- One half of a lamp's elbow: it carries the upper tube and locks to the lower arm's half.
- Datum: joint axis and seam; z is positive into this part.
- Mating half: a 32 mm drum with 45 degree radial teeth at every 6 degrees from its neck, between radii 13.3 and 15.1. Its 14 mm hub has an 8.25 mm socket from z = 1 to -7.5. Beside the socket is a stop pocket of radius 6, down to z = -5, from 10 to 170 degrees off its neck. A rebate of radius 13.2 reaches z = -2.8.
- An M4 screw on the axis pulls the halves together; its tip reaches z = 0.7.
- The tube, M10x1, lies centred on the seam and ends 23 mm from the axis. An M3 set screw meets its flat at 27.2 mm.
- Bends from -2.1 to 117.9 degrees, in mesh at both ends.
- A 4.5 mm cable sleeve passes through, and must stay out of teeth and seam.
- 3 N m; bright finish; 30,000 a year.

Fine teeth, an axle and a curved neck in one piece call for zinc die casting, here chrome plated. Only the threads, the cable hole and its bevelled mouth are machined.

At the teeth's mean radius of 14.2 mm, 3 N m is 211 N, shared by many teeth. An 8 mm post reaches 7 mm past the seam and stops 0.5 mm short of the socket's floor, so the screw's pull goes into the teeth. The post is tapped M4, 9.5 mm deep.

A rib on the post, 39 degrees wide, runs in the 160 degree pocket. That gives the 120 degrees of travel, with half a degree to spare at each end so that the last teeth can still mesh.

The cable hole is 5 mm across and slants 20 degrees into this half, away from the teeth. A 0.9 mm lip inside the teeth reaches 2.2 mm past the seam and shields it from the sleeve. It is left out near the neck, where the sleeve comes in.

The part in CadQuery (millimetres):

```python
"""Elbow half."""

import math
import cadquery as cq

LOWER_LEAN = 24.7
UPPER_LEAN = -51.2
BEND = LOWER_LEAN - UPPER_LEAN
THREAD = 10
FINE = 1
BREAK = 0.3
DRUM_D, DRUM_H, DRUM_EDGE, SEAM, DRAFT = 32, 9, 1.3, 0.2, 2
DISH_D, DISH_DEEP, BOSS_D, BOSS_H = 22, 0.7, 16, 9.8
NECK_L, ROOT_D, WAIST_D, WAIST_X, BEAD_D, BEAD_X, BEAD_W, COLLAR_D = 30, 15, 13, 19.5, 20, 25.5, 1.6, 19
SADDLE_GAP = 0.3  # between a neck and the other half's rim
ROOM_D, FLOOR = 24, 6.5
LIP_T = 0.9
LIP_H = 2.2
LIP_FREE = 23
TEETH, TOOTH_IN, TOOTH_OUT, TOOTH_ROOT, TOOTH_TIP_R, FLANK = 60, 13.3, 15.1, 0.45, 0.15, 45  # radial locking teeth on both rims
TOOTH_STEP, TOOTH_FREE = 360 / TEETH, 18  # degrees from tooth to tooth, and left bare each side of the neck
ELBOW_STOPS = [BEND + k * TOOTH_STEP for k in (-13, 7)]  # bends at which the elbow stops, both in mesh
STOP_PLAY = 0.5  # degrees, so that a stop never holds the teeth out of their last mesh
POST_D = 8
POST_L = 7
POCKET = (10, 170)
RIB_R = 5.75
RIB_Z = -4.5
PASSAGE_D, PASSAGE_SLANT, PASSAGE_L, PASSAGE_Z = 5, 20, 20, -1.5  # way for the leads
FLARE = (13.5, 2), (11, 4.3)  # corners of its mouth
BEVEL_D, BEVEL_NECK, BEVEL_X, BEVEL_Z, BEVEL_END = 6, 3, 11.8, 2.6, 5.8  # 45 degree bevel round that mouth
SILL_R, FUNNEL_D, FUNNEL_L = 0.4, 6, 12.6  # the bevel's edge as tumbled, and the lead-in at the passage's other end
POST_CORE = 3.1  # cored lead of the post's tapped hole
NECK_TAP = 8.5
NECK_DRILL = 10
GRUB = 3
GRUB_X = 27.2
PIVOT = 4
PIVOT_PITCH = 0.7
PIVOT_TAP = 9.5
PIVOT_DRILL = 11.5
SLOPE = math.tan(math.radians(DRAFT))


def near(point):
    """Selects the corner of a sketch that lies nearest to the point."""
    return cq.selectors.NearestToPointSelector((*point, 0))


def polar(radius, angle):
    return radius * math.cos(math.radians(angle)), radius * math.sin(math.radians(angle))


def drilled_hole(d, depth):
    """A blind hole from z = 0 down, with the drill's point."""
    point = d / 2 / math.tan(math.radians(59))
    return (
        cq.Workplane("XZ")
        .polyline([(0, 0), (0, -depth - point), (d / 2, -depth), (d / 2, 0)])
        .close()
        .revolve(360, (0, 0, 0), (0, 1, 0))
    )


def tapped_hole(d, pitch, tap, drill):
    core = (d - pitch) / 2
    point = core / math.tan(math.radians(59))
    return (
        cq.Workplane("XZ")
        .polyline([
            (0, 0), (0, -drill - point), (core, -drill), (core, -tap),
            (d / 2, -tap), (d / 2, -BREAK), (d / 2 + BREAK, 0),
        ])
        .close()
        .revolve(360, (0, 0, 0), (0, 1, 0))
    )


def saddle():
    """The room under a neck in which the other half's rim turns."""
    r = DRUM_D / 2 + SADDLE_GAP
    return (
        cq.Workplane("XZ")
        .polyline([(0, -DRUM_H), (r + DRUM_H * SLOPE / 2, -DRUM_H), (r - SEAM * SLOPE / 2, SEAM), (0, SEAM)])
        .close()
        .revolve(360, (0, 0, 0), (0, 1, 0))
    )


def drum_room():
    """The hollow in a half, with the recess of the teeth and the flared mouth of the leads' passage."""
    outline = (
        cq.Sketch()
        .circle(ROOM_D / 2)
        .polygon([*FLARE, *[(x, -y) for x, y in FLARE[::-1]], FLARE[0]])
        .clean()
        .vertices()
        .fillet(1.5)
        .reset()
    )
    room = cq.Workplane("XY").placeSketch(outline).extrude(FLOOR, taper=DRAFT).faces(">Z").edges().fillet(0.5)
    return room.union(cq.Workplane("XY").circle(TOOTH_OUT + 0.2).extrude(TOOTH_ROOT))


def tooth_profile(r):
    slope = math.tan(math.radians(FLANK))
    peak = r * math.tan(math.radians(TOOTH_STEP / 4)) / slope
    foot = (peak + TOOTH_ROOT) * slope
    return (
        cq.Sketch()
        .polygon([(foot, TOOTH_ROOT), (-foot, TOOTH_ROOT), (0, -peak), (foot, TOOTH_ROOT)])
        .vertices(near((0, -peak)))
        .fillet(TOOTH_TIP_R)
        .reset()
    )


def teeth(phase):
    """Radial V teeth with round tips, one of them at that angle from the neck. At z = 0 teeth and gaps are equally wide."""
    first, count = TOOTH_FREE + (phase - TOOTH_FREE) % TOOTH_STEP, round((360 - 2 * TOOTH_FREE) / TOOTH_STEP)
    tooth = (
        cq.Workplane("YZ", origin=(TOOTH_IN, 0, 0))
        .placeSketch(
            tooth_profile(TOOTH_IN),
            tooth_profile(TOOTH_OUT).moved(cq.Location(cq.Vector(0, 0, TOOTH_OUT - TOOTH_IN))),
        )
        .loft(ruled=True)
        .val()
    )
    return cq.Workplane("XY").newObject(
        [tooth.rotate(cq.Vector(0, 0, 0), cq.Vector(0, 0, 1), first + k * TOOTH_STEP) for k in range(count)]
    )


def guard_lip():
    """It stands inside the teeth and reaches into the mating half, so the seam stays shut to the leads while the M4 screw is slack."""
    inner, outer = ROOM_D / 2, ROOM_D / 2 + LIP_T
    return (
        cq.Workplane("XY", origin=(0, 0, TOOTH_ROOT))
        .moveTo(*polar(outer, LIP_FREE))
        .threePointArc(polar(outer, 180), polar(outer, -LIP_FREE))
        .tangentArcPoint(polar(inner, -LIP_FREE), relative=False)
        .threePointArc(polar(inner, 180), polar(inner, LIP_FREE))
        .tangentArcPoint(polar(outer, LIP_FREE), relative=False)
        .close()
        .extrude(-TOOTH_ROOT - LIP_H, taper=DRAFT)
        .faces("<Z")
        .edges()
        .fillet(LIP_T / 3)
    )


def mouth_bevel():
    """It takes the edge off the passage's mouth, on the seam's side and both flanks."""
    low = BEVEL_Z - (BEVEL_D - BEVEL_NECK) / 2
    return (
        cq.Workplane("XZ", origin=(BEVEL_X, 0, 0))
        .polyline([(0, low), (BEVEL_NECK / 2, low), (BEVEL_D / 2, BEVEL_Z), (BEVEL_D / 2, BEVEL_END), (0, BEVEL_END)])
        .close()
        .revolve(360, (0, 0, 0), (0, 1, 0))
    )


def half_shell(phase):
    """What all halves share: a hollow drum with a dished face and a toothed rim, and a collared neck over the seam."""
    r, root = DRUM_D / 2, ROOM_D / 2
    neck = (
        cq.Workplane("XY")
        .moveTo(r, ROOT_D / 2)
        .lineTo(root, ROOT_D / 2)
        .lineTo(root, 0)
        .lineTo(NECK_L, 0)
        .lineTo(NECK_L, COLLAR_D / 2 - 0.5)
        .tangentArcPoint((NECK_L - 0.5, COLLAR_D / 2), relative=False)
        .lineTo(BEAD_X + BEAD_W / 2, COLLAR_D / 2)
        .threePointArc((BEAD_X, BEAD_D / 2), (BEAD_X - BEAD_W / 2, COLLAR_D / 2))
        .threePointArc((WAIST_X, WAIST_D / 2), (r, ROOT_D / 2))
        .close()
        .revolve(360, (0, 0, 0), (1, 0, 0))
        .cut(saddle())
    )
    dish, edge = DRUM_H - DISH_DEEP, (r - DRUM_H * SLOPE / 2, DRUM_H)
    boss = (BOSS_D / 2 - 0.3, BOSS_H)
    profile = (
        cq.Sketch()
        .polygon([
            (0, SEAM), (r, SEAM), edge, (DISH_D / 2 + 0.4, DRUM_H), (DISH_D / 2 - 0.2, dish),
            (BOSS_D / 2, dish), boss, (0, BOSS_H), (0, SEAM),
        ])
        .vertices(near(edge))
        .chamfer(DRUM_EDGE)
        .reset()
        .vertices(near(boss))
        .fillet(1)
        .reset()
    )
    drum = cq.Workplane("XZ").placeSketch(profile).revolve(360, (0, 0, 0), (0, 1, 0))
    return neck.union(drum).cut(drum_room()).union(teeth(phase))


def post_casting(pose, stops):
    """This half as cast: teeth that mesh in the pose, the guard lip, the axle post, and on it the rib that ends the travel."""
    tip, root = (POST_D / 2, -POST_L), (POST_D / 2 + 0.2, FLOOR)
    profile = (
        cq.Sketch()
        .polygon([(0, -POST_L), tip, root, (POST_D, FLOOR), (POST_D, FLOOR + 1), (0, FLOOR + 1), (0, -POST_L)])
        .vertices(near(tip))
        .chamfer(BREAK)
        .reset()
        .vertices(near(root))
        .fillet(0.8)
        .reset()
    )
    axle = cq.Workplane("XZ").placeSketch(profile).revolve(360, (0, 0, 0), (0, 1, 0))
    start, end = 180 + stops[1] + STOP_PLAY - POCKET[1], 180 + stops[0] - STOP_PLAY - POCKET[0]
    rib = (
        cq.Workplane("XY", origin=(0, 0, FLOOR))
        .moveTo(0, 0)
        .lineTo(*polar(RIB_R, start))
        .threePointArc(polar(RIB_R, (start + end) / 2), polar(RIB_R, end))
        .close()
        .offset2D(FLOOR * SLOPE, "intersection")
        .extrude(RIB_Z - FLOOR, taper=DRAFT)
    )
    core = cq.Solid.makeCone(POST_CORE / 2, POST_CORE / 2 - 0.35, POST_L + FLOOR, cq.Vector(0, 0, -POST_L))
    return half_shell(pose + TOOTH_STEP / 2).union(guard_lip()).union(axle).union(rib).cut(core)


def elbow_casting():
    return post_casting(BEND, ELBOW_STOPS)


def slanted(hole):
    """Puts a hole on the leads' passage, which runs inward from the neck's end."""
    return hole.rotate((0, 0, 0), (0, 1, 0), 90 + PASSAGE_SLANT).translate((NECK_L, 0, PASSAGE_Z))


half = elbow_casting().cut(
    tapped_hole(THREAD, FINE, NECK_TAP, NECK_DRILL).rotate((0, 0, 0), (0, 1, 0), 90).translate((NECK_L, 0, 0))
)

# the passage slants into its own half, and its wall keeps the leads off the teeth
half = half.cut(slanted(drilled_hole(PASSAGE_D, PASSAGE_L))).cut(slanted(drilled_hole(FUNNEL_D, FUNNEL_L)))
half = half.cut(mouth_bevel())

# the sill, where the bevel's cone runs into the passage
sill = cq.selectors.BoxSelector(
    (FLARE[0][0], -BEVEL_D / 2, BEVEL_Z - (BEVEL_D - BEVEL_NECK) / 2),
    (BEVEL_X + BEVEL_D / 2, BEVEL_D / 2, BEVEL_Z - SILL_R),
)
half = half.edges("not %LINE").edges(sill).fillet(SILL_R)

half = half.cut(
    tapped_hole(PIVOT, PIVOT_PITCH, PIVOT_TAP, PIVOT_DRILL)
    .rotate((0, 0, 0), (1, 0, 0), 180)
    .translate((0, 0, -POST_L))
)
half = half.cut(cq.Workplane("XY", origin=(GRUB_X, 0, 0)).circle(GRUB / 2).extrude(BEAD_D))

result = half
```
